The encoder at the back of a servo motor needs a closed, jet-proof cover, 50,000 a year, that comes off for repair.

Datum: the cover's front face, z rearward, y up.
- Rear shield: spigot 53.97, 6 long, with an O-ring at z 3. On its face, at radius 31.5, stand four M3 heads, 5.5 across and 3.7 high with washers, at 57.5° and every 90°. Clear holes at 32.5° and every 90° lead to M3 threads that start at z −3.
- Encoder: 35 across to z 28, its 12 mm hub turning up to z 31. Fixing wings reach radius 26 at z 6, their screw heads 25.5 up to z 9.3, wires and plug 24.7 at z 20.
- Cable cap on top, sealed to the cover by a flat gasket: 21.5 × 21, centred at z 17.5, with two M2 screws at x ±7.3, z 20.5, entering 2.2. A wired plug, 9 × 5.3, must pass under it.
- M5 heads, 8.5 across, and their driver pass at radius 35, 45°.

The motor's frame is 60 mm square and may reach z 50.

A deep cup with pockets at both ends is a die casting, in A380, faced and bored only where it seals.

It is 35.5 long with a 2.5 end wall, which leaves 2 mm behind the turning hub. The mouth is bored to 54 for 6.5 mm, enough for the whole spigot. Beyond that the cast wall stays as it is, with 1.7° of draft inside and 0.8° outside.

The outline has open corner channels for the M5 heads and the driver. Four pockets, 4 deep, take the heads that stand on the shield. Four long M3 screws run through the lobes from the back, where recesses 2.2 deep seat their heads; these stay about 0.9 proud.

The plug passes end-on through an obround slot of 13 × 6.4, so a finished cable can be changed whole. The cap's two threads are blind, 2.8 deep, and so need no seal.

CAD program (build123d, mm):

```python
"""Encoder cover."""

from collections import namedtuple
from functools import cache
from math import cos, radians, sin, tan
from build123d import *

FRAME = 60
HALF = FRAME / 2
FLANGE_T, HOUSING_L, SHIELD_T, COVER_L = 7.5, 72, 3, 35.5
SHIELD_Z = FLANGE_T + HOUSING_L
COVER_Z = SHIELD_Z + SHIELD_T
CHANNEL, CHANNEL_R, LOBE_R = 19.75, 5.5, 1.5  # corner channels clear the mounting screws
SIDE_GROOVE_Y, SIDE_GROOVE_W, SIDE_GROOVE_FLOOR, SIDE_GROOVE_DEPTH = 12.25, 5.5, 1.2, 2.2
SCREW_CIRCLE_R = 31.5
BODY_SCREW_ANGLE = 57.5
COVER_SCREW_ANGLE = 90 - BODY_SCREW_ANGLE
M3_CLEAR = 3.4
M2_CLEAR = 2.4
STOCK = 0.4  # on the castings' machined faces
DRAFT_IN = 3
CAST_R = 0.8
COVER_SPIGOT_D = 54
COVER_DRAFT, COVER_DRAFT_IN, COVER_END_T, COVER_EDGE_R, COVER_SEAT_L = 0.8, 1.7, 2.5, 0.8, 6.5
HEAD_POCKET_R, HEAD_POCKET_DEPTH, HEAD_RECESS_DEPTH = 3.2, 4, 2.2
PLUG_WAY, PLUG_WAY_Y = (13, 6.4), 1  # the wired encoder plug passes through it
Cap = namedtuple("Cap", "z width length wall apex apex_y dome_r slope seam_z plate_t cable_s screw_x screw_s hold_x hold_y hold_d sink_d seat foot_r thread")
ENCODER_CAP = Cap(z=100, width=21.5, length=21, wall=1.8, apex=14.6, apex_y=-3.5, dome_r=23, slope=48, seam_z=2, plate_t=3,
                  cable_s=8.2, screw_x=7, screw_s=7.4, hold_x=7.3, hold_y=3, hold_d=M2_CLEAR, sink_d=4.7, seat=3.8, foot_r=2.1, thread=2.8)


def slope(angle):
    return tan(radians(angle))


def polar(r, angle):
    return r * cos(radians(angle)), r * sin(radians(angle))


def bore_section(points, rounded=()):
    """The room between a profile and the axis. rounded: the numbers of the points that get a casting's radius."""
    with BuildSketch(Plane.XZ) as sketch:
        Polygon((0, points[0][1]), *points, (0, points[-1][1]), align=None)
        for k in rounded:
            fillet(sketch.vertices().sort_by_distance(points[k])[0], CAST_R)
    return sketch.sketch


def drafted(sketch, amount, angle):
    """A sketch extruded with draft: it narrows as it goes, or widens at a negative angle."""
    solids = []
    for region in sketch.faces():
        plane = Plane(region)
        with BuildPart() as part:
            extrude(region, amount=amount)
            draft([face for face in part.faces() if abs(face.normal_at().dot(plane.z_dir)) < 0.5], plane, angle if amount > 0 else -angle)
        solids.append(part.solid())
    return solids


def edges_at(part, z):
    return part.edges().filter_by(Plane.XY).filter_by_position(Axis.Z, z - 0.01, z + 0.01)


def body_outline(z=0, grooved=False):
    with BuildSketch(Plane.XY.offset(z)) as sketch:
        Rectangle(FRAME, 2 * CHANNEL)
        Rectangle(2 * CHANNEL, FRAME)
        fillet([v for v in sketch.vertices() if max(abs(v.X), abs(v.Y)) < HALF - 1], CHANNEL_R)
        fillet([v for v in sketch.vertices() if abs(abs(v.X) + abs(v.Y) - HALF - CHANNEL) < 0.01], LOBE_R)
        if grooved:
            for side in (1, -1):
                for y in (SIDE_GROOVE_Y, -SIDE_GROOVE_Y):
                    top, floor = side * HALF, side * (HALF - SIDE_GROOVE_DEPTH)
                    corners = [(top, y + SIDE_GROOVE_W / 2), (floor, y + SIDE_GROOVE_FLOOR / 2), (floor, y - SIDE_GROOVE_FLOOR / 2), (top, y - SIDE_GROOVE_W / 2)]
                    Polygon(*corners[::side], align=None, mode=Mode.SUBTRACT)
            fillet([v for v in sketch.vertices() if abs(abs(v.X) - HALF + SIDE_GROOVE_DEPTH) < 0.01], 0.8)
    return sketch.sketch


def drilled(plane, places, d, depth, sink=0):
    """Holes that go down from a plane, with a chamfered mouth of diameter sink."""
    mouth = [(sink / 2, 0), (d / 2, (d - sink) / 2)] if sink else [(d / 2, 0)]
    tool = Solid.revolve(bore_section([*mouth, (d / 2, -depth)]).face(), 360, Axis.Z)
    return [tool.moved(plane.location * Pos(x, y)) for x, y in places]


COVER_SCREWS = [polar(SCREW_CIRCLE_R, COVER_SCREW_ANGLE + 90 * k) for k in range(4)]
BEYOND = 45  # a radius outside every piece
TOP_WALL_THROUGH = 8


def hold_screws(cap):
    return [(cap.hold_x, cap.hold_y), (-cap.hold_x, cap.hold_y)]


COVER_BORE = [(COVER_SPIGOT_D / 2 + 0.4, 0), (COVER_SPIGOT_D / 2, 0.7), (COVER_SPIGOT_D / 2, COVER_SEAT_L), (COVER_SPIGOT_D / 2 - 1, COVER_SEAT_L + 1)]


def cover_half_width(z):
    return HALF - (z + STOCK) * slope(COVER_DRAFT)


COVER_TOP = Plane((0, cover_half_width(ENCODER_CAP.z - COVER_Z), ENCODER_CAP.z - COVER_Z), x_dir=(-1, 0, 0), z_dir=(0, 1, slope(COVER_DRAFT)))  # the encoder cap's seat
PLUG_WAY_TOP = Plane(COVER_TOP.from_local_coords((0, PLUG_WAY_Y, 0)), x_dir=(0, 0, 1), z_dir=(0, 1, 0))


def head_pockets(z, angle):
    """Four pockets for screw heads, open to the lobes' sides."""
    x, y = polar(SCREW_CIRCLE_R, angle)
    with BuildSketch() as pocket:
        with Locations((x - HEAD_POCKET_R, y - HEAD_POCKET_R)):
            RectangleRounded(4 * HEAD_POCKET_R, 4 * HEAD_POCKET_R, HEAD_POCKET_R, align=Align.MIN)
    with BuildSketch(Plane.XY.offset(z)) as sketch:
        with PolarLocations(0, 4):
            add(pocket.sketch)
    return sketch.sketch


@cache
def cast_encoder_cover():
    """The die casting, with its stock."""
    # Its back is plain but for the four recesses for screw heads
    mouth, floor = COVER_SPIGOT_D / 2 - STOCK, COVER_L - COVER_END_T
    with BuildPart() as part:
        add(drafted(body_outline(-STOCK), COVER_L + STOCK, COVER_DRAFT))
        fillet(part.faces().sort_by(Axis.Z)[-1].edges(), COVER_EDGE_R)
        revolve(bore_section([(mouth, -STOCK), (mouth - (floor + STOCK) * slope(COVER_DRAFT_IN), floor)]), Axis.Z, mode=Mode.SUBTRACT)
        fillet(edges_at(part, floor), 2)
        add(drafted(head_pockets(HEAD_POCKET_DEPTH, BODY_SCREW_ANGLE), -HEAD_POCKET_DEPTH - STOCK, -DRAFT_IN), mode=Mode.SUBTRACT)
        add(drafted(head_pockets(COVER_L - HEAD_RECESS_DEPTH, COVER_SCREW_ANGLE), HEAD_RECESS_DEPTH, -2 * DRAFT_IN), mode=Mode.SUBTRACT)
    return part.part


with BuildPart() as part:
    add(cast_encoder_cover())
    revolve(bore_section([(BEYOND, -1), (BEYOND, 0), *COVER_BORE]), Axis.Z, mode=Mode.SUBTRACT)
    add(drilled(Plane.XY.offset(COVER_L), COVER_SCREWS, M3_CLEAR, COVER_L), mode=Mode.SUBTRACT)
    add(drilled(COVER_TOP, hold_screws(ENCODER_CAP), 2, ENCODER_CAP.thread), mode=Mode.SUBTRACT)  # blind: they lie outside the gasket
    with BuildSketch(PLUG_WAY_TOP.offset(1)):
        SlotOverall(*PLUG_WAY)
    extrude(amount=-TOP_WALL_THROUGH, mode=Mode.SUBTRACT)

result = part.part
```
